The back of a countertop kitchen machine needs a removable cover over its electrics. x is measured from the centre plane, z from the counter.

1. The opening between the two side panels is 282 mm wide. Behind it, each side panel has a lip from x 135 to 141.5 mm. The cover must lie on both lips, which stops the side panels from sliding back.
2. The top housing begins at z 463 mm. The base plate's underside is at z 22 mm and must be hidden from behind.
3. M4 threads wait at (±105, 434) and (±116, 34), all in the plane of the lips.
4. The outer face may stand 1 mm behind that plane, flush with the housings.
5. Staff wipe it daily with wet cloths, so its rim must not cut. It is too large for the deburring drum.
6. Technicians remove it with a screwdriver. 2,400 are needed a year.

Only 1 mm of depth is free, which rules out a moulded cover and suits sheet. Stainless 430 stands wet cloths without paint. The lips support both long sides, so a flat sheet is stiff enough and needs no bends.

The blank is 281 mm wide and leaves 0.5 mm at each side of the opening. It runs from z 20 to 462.5 mm: 0.5 mm under the top housing, and 2 mm below the base plate to hide its edge. The corners have a 1.5 mm radius.

Four 5 mm holes take the M4 screws with 0.5 mm of play all round, which absorbs the tolerance between base, frame and housings. Low, wide screw heads cover the holes.

The laser cuts outline and holes together. A chamfer mill and a dovetail cutter then break both edges of the rim in one set-up, because the sheet can't be tumbled.

The part in CadQuery (millimetres):

```python
"""Rear panel."""

import cadquery as cq

REAR = 331
BASE_Z = 22
SEAM_Z = 463
REAR_HALF, REAR_T = 140.5, 1
REAR_TOP_SCREW, REAR_LOW_SCREW = (105, 434), (116, 34)


def facing(y):
    """The plane at depth y: x, z; it faces the front."""
    return cq.Workplane("XZ", origin=(0, y, 0))


def pair(u, v):
    return [(-u, v), (u, v)]


bottom, top = BASE_Z - 2, SEAM_Z - 0.5
panel = (
    facing(REAR)
    .center(0, (bottom + top) / 2)
    .rect(2 * REAR_HALF, top - bottom)
    .extrude(REAR_T)
    .edges("|Y")
    .fillet(1.5)
)
screw_holes = (
    facing(REAR)
    .pushPoints(pair(*REAR_TOP_SCREW) + pair(*REAR_LOW_SCREW))
    .circle(5 / 2)
    .extrude(REAR_T)
)

result = panel.cut(screw_holes)
```
